Needed: the middle housing of a 60 mm square servo motor, 64.5 mm long. It grips the stator and leads its heat away. Distances run from the front face.

- Stator: 56.00 to 56.08 across, from 10.5 to 48.5; 3.82 N m; both get 80 K warmer.
- Spigots, 3.5 long, with O-rings: front 55.87, rear 54.96.
- M3 screws at both ends on a 62.4 circle, from 122° every 90°, seen from behind; 5.8 in at the front, 4.5 at the rear.
- M4 bolts with 7 mm heads pass outside the corners, on a 70 circle.
- Top, on the centreline: two plugs go in, 11.8 x 1.8 at 55.7 and 4 x 3.2 at 58.9.
- Top: a sealed cap with two M2 screws, 26 apart, at 48; an M3 earth screw 11 off centre at 57.7.
- Both sides carry a label up to 27 wide.
- 100,000 a year, wet surroundings.

The outline is constant from end to end, so the frame is a length of 6063 extrusion, bored and tapped. The die gives the corner channels, which clear the bolt heads, and the 0.2 mm label panels.

The bore is 55.91, so the heated frame shrinks on 0.09 tight over the smallest stator. Aluminium outgrows steel by about 0.05 over 80 K, which leaves 0.04. At 48.5 the bore steps down to 55 and stops the stator.

One window of 14 x 7.6 admits both plugs. It ends at 60.8, just before the rear spigot at 61.0, so the O-ring keeps a whole bore. The cap's M2 holes are blind, 4 mm deep. At 13 mm off centre the wall is about 5 mm, while on the centreline it is only 2. End threads are 8 deep at the front and 6 at the rear.

At the stator's upper size the fit is 0.17 tight. That stretches the frame by 0.3%, or about 210 MPa in an even wall on a stiff stator, and 6063-T6 may yield from 170. The thin panels take more than the average, so they yield, and that fit needs a test.

The model, in CadQuery:

```python
"""Frame. z runs rearward from its front face, and y is up.

Names that end in _AT count from the motor's mounting face, 7.5 before that front face.
"""

import math
import cadquery as cq

SIDE = 60
CHANNEL, CHANNEL_R, RIDGE_R = 10, 6, 2  # corner channels clear the M4 mounting bolts
PANEL_W, PANEL_DEPTH = 27, 0.2  # shallow label panel in both sides of the frame
TIE_CIRCLE, TIE_ANGLE = 62.4, 122  # housing screws, set like a pinwheel
LEAD_IN = 0.4
PITCH = {2: 0.4, 2.5: 0.45, 3: 0.5, 5: 0.8}
FRONT_TAP, REAR_TAP = 8, 6
FRAME_AT = 7.5
SEAM_AT = 72
FRAME_L = SEAM_AT - FRAME_AT
SHRINK_FIT, REAR_BORE = 0.09, 55  # 0.04 of the fit is left when frame and stator are both 80 K warmer
WINDOW_AT, WINDOW_W, WINDOW_L, WINDOW_R = 64.5, 14, 7.6, 2.5  # both inner plugs go in by this window under the power cap
EARTH_AT = 65.2
EARTH_OFF = 11
EDGE_BREAK = 0.4
STATOR_D = 56
STACK_AT = 18
STACK_L = 38
STACK_END = STACK_AT + STACK_L
CAP_AT = 55.5
CAP_SCREWS = 26
CAP_TAP, CAP_DRILL = 3.4, 4  # blind, so that no water follows the screws into the frame


def polar(radius, angle):
    return radius * math.cos(math.radians(angle)), radius * math.sin(math.radians(angle))


def pattern(circle, count, start=0):
    """Evenly spaced points on a pitch circle."""
    return [polar(circle / 2, start + 360 * k / count) for k in range(count)]


def tan(angle):
    return math.tan(math.radians(angle))


def turned(outline):
    """The solid of revolution about z of an outline of (diameter, z)."""
    points = [(d / 2, z) for d, z in outline]
    return cq.Workplane("XZ").polyline(points).close().revolve(360, (0, 0, 0), (0, 1, 0))


def drill_depth(size, thread):
    """Full depth of the tap drill under a blind thread."""
    return thread + 3 * PITCH[size]


def tapped(size, thread, deep=None):
    """A blind tapped hole from z = 0 toward +z, with its drill's point."""
    core, deep = size - PITCH[size], deep or drill_depth(size, thread)
    return turned([(0, 0), (size, 0), (size, thread), (core, thread), (core, deep), (0, deep + core / 2 / tan(70))])


def on_face(tool, points, plane, flip=False):
    """The tool at each point of the plane; flipped ones point against its normal."""
    if flip:
        tool = tool.rotate((0, 0, 0), (1, 0, 0), 180)
    return cq.Workplane(plane).pushPoints(points).eachpoint(tool.val(), useLocalCoordinates=True)


TIES = pattern(TIE_CIRCLE, 4, TIE_ANGLE)
FRAME_BORE = STATOR_D - SHRINK_FIT

FRAME_FRONT = cq.Plane(origin=(0, 0, 0), xDir=(1, 0, 0), normal=(0, 0, 1))
FRAME_REAR = cq.Plane(origin=(0, 0, FRAME_L), xDir=(1, 0, 0), normal=(0, 0, 1))
FRAME_TOP = cq.Plane(origin=(0, SIDE / 2, -FRAME_AT), xDir=(1, 0, 0), normal=(0, 1, 0))  # its y runs forward from the mounting face
FRAME_INSIDE = [(FRAME_BORE + 2 * LEAD_IN, 0), (FRAME_BORE, LEAD_IN), (FRAME_BORE, STACK_END - FRAME_AT), (REAR_BORE, STACK_END - FRAME_AT),
                (REAR_BORE, FRAME_L - LEAD_IN), (REAR_BORE + 2 * LEAD_IN, FRAME_L)]

channels = (
    cq.Workplane("XY")
    .rarray(SIDE, SIDE, 2, 2)
    .rect(2 * CHANNEL, 2 * CHANNEL)
    .extrude(FRAME_L)
    .edges("|Z")
    .fillet(CHANNEL_R)
)
panels = (
    cq.Workplane("XY")
    .pushPoints([(-SIDE / 2, 0), (SIDE / 2, 0)])
    .rect(2 * PANEL_DEPTH, PANEL_W)
    .extrude(FRAME_L)
)
frame = (
    cq.Workplane("XY")
    .rect(SIDE, SIDE)
    .extrude(FRAME_L)
    .cut(channels)
    .edges("|Z")
    .filter(lambda e: max(abs(e.Center().x), abs(e.Center().y)) > SIDE / 2 - 0.01)
    .fillet(RIDGE_R)
    .cut(panels)
    .cut(turned([(0, 0), *FRAME_INSIDE, (0, FRAME_L)]))
    .cut(on_face(tapped(3, FRONT_TAP), TIES, FRAME_FRONT))
    .cut(on_face(tapped(3, REAR_TAP), TIES, FRAME_REAR, flip=True))
)

window = (
    cq.Workplane(FRAME_TOP)
    .moveTo(0, -WINDOW_AT)
    .rect(WINDOW_W, WINDOW_L)
    .extrude(-8)
    .edges("|Y")
    .fillet(WINDOW_R)
)
earth = cq.Workplane(FRAME_TOP).moveTo(EARTH_OFF, -EARTH_AT).circle(1.5).extrude(-8)  # M3, earth
frame = frame.cut(window).cut(earth)

window_rim = max(frame.faces(">Y").val().innerWires(), key=lambda wire: wire.Length())
frame = frame.newObject(window_rim.Edges()).chamfer(EDGE_BREAK)

cap_screws = [(side * CAP_SCREWS / 2, -CAP_AT) for side in (-1, 1)]
frame = frame.cut(on_face(tapped(2, CAP_TAP, CAP_DRILL), cap_screws, FRAME_TOP, flip=True))

result = frame
```
